Two links of a robot arm are joined by a two-piece clamp. A cover is needed over the clamp, to keep dust and splashes off its screws and gaps.

1. The clamp is 147 mm in diameter and 12 mm wide, with open screw pockets and a 1.2 mm gap between its halves at two places.
2. It sits in the middle of a groove 14 mm wide. The links on either side are 150 to 151 mm in diameter.
3. At some places one link turns against the clamp, so the cover mustn't drag on the groove's sides.
4. It is closed all round. It must pass over a 151 mm link by hand, and come off again for service without tools.
5. It stays put without fasteners.
6. People touch it, so it has no sharp edges.
7. 15,000 are needed a year.

With no fasteners allowed, the ring has to hold itself by stretch. Its bore is 146 mm against the 147 mm clamp, a stretch of 0.7%. To pass over a 151 mm link it stretches 3.4%, which NBR does easily by hand.

It is 13.6 mm wide in a 14 mm groove. That leaves 0.2 mm on each side, so a turning link doesn't rub it. The wall is 2.7 mm, thick enough to bridge the screw pockets. Fitted, it stands a little proud of the links, and both outer edges are rounded to 0.6 mm for hands and cleaning cloths.

Compression moulding gives a closed ring without a glued joint, which could open after repeated stretching. The plain section comes out of a simple two-plate mould.

CAD program (CadQuery, mm):

```python
"""Large flat ring."""

import cadquery as cq

radius = 75.5
band = 14
clamp = 73.5
RING_STRETCH = 0.5  # the rubber flat rings are this much tighter than their seats

half, bore = band / 2 - 0.2, clamp - RING_STRETCH

ring = (
    cq.Workplane("XY")
    .cylinder(2 * half, radius + 0.2)
    .edges("%CIRCLE")
    .fillet(0.6)
    .faces(">Z")
    .workplane(origin=(0, 0, 0))
    .hole(2 * bore)
)

result = ring
```
